Design the plate between a welded base frame and the headstock housing of a pipe welding cell. Take the outer face of the housing's front wall as x = 0 and the spindle's axis as y = 0.

The frame is of 100 mm square tube, from x = -900 to 50 and 880 mm wide overall. Its cross tubes are centred on x = -840 and -10. Your plate is welded on top of it.

The housing's walls stand on the plate, 770 mm apart outside. Four M20 bolts hold it down, at x = -555 and -240, y = ±410, right above the side tubes, so nobody can reach a nut from below.

The chuck can put 8 kN m about the x axis into the housing. Keep the weight down where nothing stands. 20 a year.

Since no nut can be fitted, the bolts must hold in the plate itself. That settles its thickness: 25 mm gives an M20 thread 1.25 diameters long. The chuck's 8 kN m, over bolts 820 mm apart, pulls 8000 / 0.82 / 2 = 4.9 kN on each of two bolts, which is light work for that thread. Mild steel S235 welds well to the frame and is strong enough.

The outline follows the frame, 950 × 880 mm, with 5 mm corners.

Nothing stands in the middle, so I cut a window of 580 × 560 mm there and save about 63 kg. It still leaves at least 60 mm of plate inside the tubes all round, and its 40 mm corner radii avoid sharp notches.

The laser cuts outline and window together. The four holes are then drilled in a jig and tapped, so that every housing fits every base.

CAD program (FreeCAD, mm):

```python
"""Base plate."""

import FreeCAD as App
import Part
from FreeCAD import Vector

SIDES = (-1, 1)


def both(size):
    return -size / 2, size / 2


def holes(d, span, at):
    return [Part.makeCylinder(d / 2, span[1] - span[0], Vector(x, y, span[0])) for x, y in at]


def slab(xs, ys, span, r):
    height = span[1] - span[0]
    box = Part.makeBox(xs[1] - xs[0], ys[1] - ys[0], height, Vector(xs[0], ys[0], span[0]))
    upright = [e for e in box.Edges if e.BoundBox.ZLength > height / 2]
    return box.makeFillet(r, upright)


BASE_X = (-900, 50)
BASE_WIDTH = 880
BASE_T = 25
HOUSING_WIDTH = 770
LUG = (50, 75)
LUG_BOLTS_X = (-555, -240)


def lug_bolts():
    return [(x, s * (HOUSING_WIDTH + LUG[0]) / 2) for x in LUG_BOLTS_X for s in SIDES]


plate = slab(BASE_X, both(BASE_WIDTH), (0, BASE_T), 5)
plate = plate.cut(slab((-700, -120), both(560), (0, BASE_T), 40))
plate = plate.cut(holes(20, (0, BASE_T), lug_bolts()))

result = plate.removeSplitter()
Part.show(result)
```
